Design the door of the electrical cabinet on our surface grinder. It must keep out splashed coolant, open by 180 degrees and shut with a quarter-turn lock. One per machine, 200 a year.

The cabinet's front is 700 long and 444 high. Round its opening runs a flat lip, 20 wide and 2 thick, on which the door's rim rests. From the lip's inner border an edge stands out by 12. It presses into a foam strip inside the door, 12 wide and 6 thick and centred on that edge, 19 in from the outline. The foam should be squeezed by about a third.

The lock has a neck of 22 and a nut 30 across. Its tongue is 36 long and must catch behind the lip at the front end, half way up; it lies 20 behind the door's outer face. At the rear end two hinges, 288 apart, have their axis 8 outside the outline.

The seal decides the depth. The door is a shallow tray, 18 deep outside and 16 inside. The cabinet's edge takes 12 of that, so the foam of 6 is squeezed to 4. A tray 20 deep would leave it 6, and no squeeze at all. With 18, the lock's tongue also lies just behind the 2 mm lip.

The tray is laser cut from 2 mm DC01 and its four sides are bent up, which stiffens the large flat face. Its corners keep narrow gaps, but these lie outside the foam, so coolant that enters there is still outside the seal. It is powder coated.

The lock's hole, 22.3, is 45 in from the front end. There the nut clears the foam by 5, and the tongue still reaches 11 behind the lip. Further in, it would catch less.

The door weighs about 5.5 kg. With its weight 358 from the hinge axis, each hinge is pulled sideways by 54 x 358/288 = 67 N, which the sheet takes easily where the hinges are welded on.

The model, in build123d:

```python
"""Cabinet door. The origin is the middle of its rim; x runs from the front end to the rear, y up, z out to the face."""

import math
from build123d import *

X, Y, Z = Vector(1, 0, 0), Vector(0, 1, 0), Vector(0, 0, 1)
SIDES = (-1, 1)
ADD, CUT = Mode.ADD, Mode.SUBTRACT
SECTION = {"X": Plane.YZ, "Y": Plane.XZ, "Z": Plane.XY}  # outlines are (y, z), (x, z) and (x, y)
WAYS = {"X": X, "Y": Y, "Z": Z}


def both(size):
    return -size, size


FLOOR = Location()
SHEET = 2
BASE_HALF = 400
CABINET_SIZE, CABINET_FRONT, CABINET_TOP, CABINET_DOOR_D = (700, 444, 238), 60, 581, 18  # the cabinet's size: long, high, deep
CABINET = Pos(BASE_HALF, CABINET_FRONT + CABINET_SIZE[0] / 2, CABINET_TOP - CABINET_SIZE[1] / 2) * Rot(90, 90, 0)
CABINET_DOOR = CABINET * Pos(0, 0, CABINET_SIZE[2])
CAM_LOCK = CABINET_DOOR * Pos(-305, 0, CABINET_DOOR_D)
DEVICE_HOLE = 22.3


def oblong(us, vs, r=0):
    (u0, u1), (v0, v1) = sorted(us), sorted(vs)
    return [(u0, v0, r), (u1, v0, r), (u1, v1, r), (u0, v1, r)]


def outline(corners):
    """The face inside corners (u, v) or (u, v, radius)."""
    points, ends, edges = [Vector(*c[:2]) for c in corners], [], []
    for k, (point, corner) in enumerate(zip(points, corners)):
        r = corner[2] if len(corner) > 2 else 0
        back, ahead = (points[k - 1] - point).normalized(), (points[(k + 1) % len(points)] - point).normalized()
        half = math.radians(back.get_angle(ahead)) / 2
        ends.append([point + way * (r / math.tan(half)) for way in (back, ahead)])
        if r:
            edges.append(Edge.make_three_point_arc(ends[k][0], point + (back + ahead).normalized() * (r / math.sin(half) - r), ends[k][1]))
    edges += [Edge.make_line(ends[k - 1][1], ends[k][0]) for k in range(len(ends)) if (ends[k - 1][1] - ends[k][0]).length > 1e-6]
    return Face(Wire.combine(edges)[0])


def prisms(axis, outlines, span, mode=ADD, place=FLOOR):
    """Outlines extruded along an axis over span."""
    way = WAYS[axis]
    faces = [place * Pos(way * min(span)) * SECTION[axis].location * outline(corners) for corners in outlines]
    extrude(faces, amount=abs(span[1] - span[0]), dir=(place * Pos(way)).position - place.position, mode=mode)


def prism(axis, corners, span, mode=ADD, place=FLOOR):
    prisms(axis, [corners], span, mode, place)


def turned(profile, mode=ADD, place=FLOOR):
    """A profile (r, z) revolved about z."""
    revolve(place * Plane.XZ.location * outline(profile), Axis.Z.located(place), mode=mode)


def stepped(start, *steps, bore=0):
    """The profile of a shaft that starts at z = start; each step is (diameter, z at its end). bore: a diameter, or such steps."""

    def side(steps):
        starts = [start, *(end for _, end in steps)]
        return [(d / 2, z) for (d, end), begin in zip(steps, starts) for z in (begin, end)]

    first, *inside = side(bore if isinstance(bore, list) else [(bore, steps[-1][1])])
    return [first, *side(steps), *inside[::-1]]


def folded(path, t, r=None):
    """The section of a bent sheet that lies to the left of path, with inside radius r (one thickness if left out)."""
    points, r = [Vector(*p) for p in path], r or t
    lefts = [Z.cross(b - a).normalized() for a, b in zip(points, points[1:])]
    near, far = [], []
    for k, point in enumerate(points):
        a, b = lefts[max(k - 1, 0)], lefts[min(k, len(lefts) - 1)]
        other, turn = point + (a + b) * (t / (1 + a.dot(b))), a.cross(b).Z
        radii = (0, 0) if abs(turn) < 1e-9 else (r + t, r) if turn > 0 else (r, r + t)
        near.append((point.X, point.Y, radii[0]))
        far.append((other.X, other.Y, radii[1]))
    return near + far[::-1]


def pan(w, h, depth, t, lip=0, place=FLOOR):
    """A folded box, open at z = 0 with its face at z = depth; the two side walls end in a lip, outward (+) or inward (-)."""
    a, b, bend = w / 2, h / 2, 2 * t
    sides = [(a, 0), (a, depth), (-a, depth), (-a, 0)]
    if lip:
        foot = t if lip > 0 else 0
        sides = [(a + lip, foot), (a, foot), *sides[1:3], (-a, foot), (-a - lip, foot)]
    prism("Y", folded(sides, t), both(b - bend), place=place)
    prism("X", folded([(b, 0), (b, depth), (-b, depth), (-b, 0)], t), both(a - bend), place=place)
    prisms("Z", [oblong(both(a), (s * b, s * (b - t))) for s in SIDES], (0, depth - bend), place=place)
    prisms("Z", [oblong((s * a, s * (a - t)), both(b - t - 0.5)) for s in SIDES], (bend if lip else 0, depth - bend), place=place)


with BuildPart() as door:
    pan(*CABINET_SIZE[:2], CABINET_DOOR_D, SHEET)
    turned(stepped(-SHEET, (DEVICE_HOLE, 0)), CUT, CABINET_DOOR.inverse() * CAM_LOCK)

result = door.part
```
